A swivelling arm on a benchtop unit is carried by a beam behind the plastic front wall. Two of these bars take the arm's load from the beam back to the metal rear wall.
- Datum: the front wall's inner face. The rear wall's inner face lies 209 mm behind it, and the bar spans the whole gap, level.
- The beam fills the first 35 mm and will be bored to suit the bar.
- Both walls can be reached with a screwdriver from outside only.
- Somebody leans on the arm's outlet with 80 N, 161 mm in front of the datum. The rear ends then lift with 80 × 161/209 = 62 N together. With the arm swung aside, the bars share the load unequally: allow 70 N on one.
- Free room: 10 mm all round the bar's axis.
- The air inside is damp.
- 4,000 a year, two in each unit.

Each bar works as a cantilever. The beam grips its front end, and the rear wall holds down the other end, 174 mm further back. The bending is greatest where the bar leaves the beam: 70 × 174 = 12.2 N·m.

I take 12 mm round aluminium 6061-T6, which gives 12,200/170 = 72 MPa. An 8 mm rod would see about 240 MPa, close to where this alloy yields. Stiffness counts too: the 12 mm bar bends about 1.8 mm under that load, and an 8 mm one would bend about 9 mm.

A round bar needs only a drilled and reamed hole in the beam. Stock rod is sawn to 209 mm and used as it is, and aluminium needs no coating in damp air.

Both ends are drilled 12 mm deep and tapped M4 for 9 mm, so one screw through each wall holds the bar from outside. The front hole ends 22 mm before the beam's rear face, so the most heavily bent section is solid.

The model, in build123d:

```python
"""Tie bar, drawn upright: z runs along it from one end face. Both ends are alike, so either can meet the front wall."""

import math
from build123d import *

Z = Vector(0, 0, 1)
M4 = (4, 0.7)
WALL = 3
SHEET = 2
REAR_Y = 214
BACK = REAR_Y - SHEET


def slope(degrees):
    return math.tan(math.radians(degrees))


def spun(*outline):
    """An outline of (r, z), turned about z."""
    return Solid.revolve(Face(Wire.make_polygon([(r, 0, z) for r, z in outline])), 360, Axis.Z)


def peg(at, way, d, length, draft=0):
    """A round peg or hole, which narrows by its draft."""
    plane = Plane(at, z_dir=way)
    return Solid.make_cone(d / 2, d / 2 - length * slope(draft), length, plane) if draft else Solid.make_cylinder(d / 2, length, plane)


def drilled(at, way, d, depth):
    """A blind hole with its drill's point."""
    return Plane(at, z_dir=way) * spun((0, 0), (d / 2, 0), (d / 2, depth), (0, depth + 0.3 * d))


def tap_drill(thread):
    return round(thread[0] - thread[1], 1)


def threaded(at, way, thread, tapped, depth):
    return drilled(at, way, tap_drill(thread), depth) + peg(at, way, thread[0], tapped)


BAR_D, BAR_L = 12, BACK - WALL
BAR_HOLES = [((0, 0, 0), Z, M4, 9, 12), ((0, 0, BAR_L), -Z, M4, 9, 12)]

with BuildPart() as bar:
    add(peg((0, 0, 0), Z, BAR_D, BAR_L))
    add([threaded(*hole) for hole in BAR_HOLES], mode=Mode.SUBTRACT)

result = bar.part
```
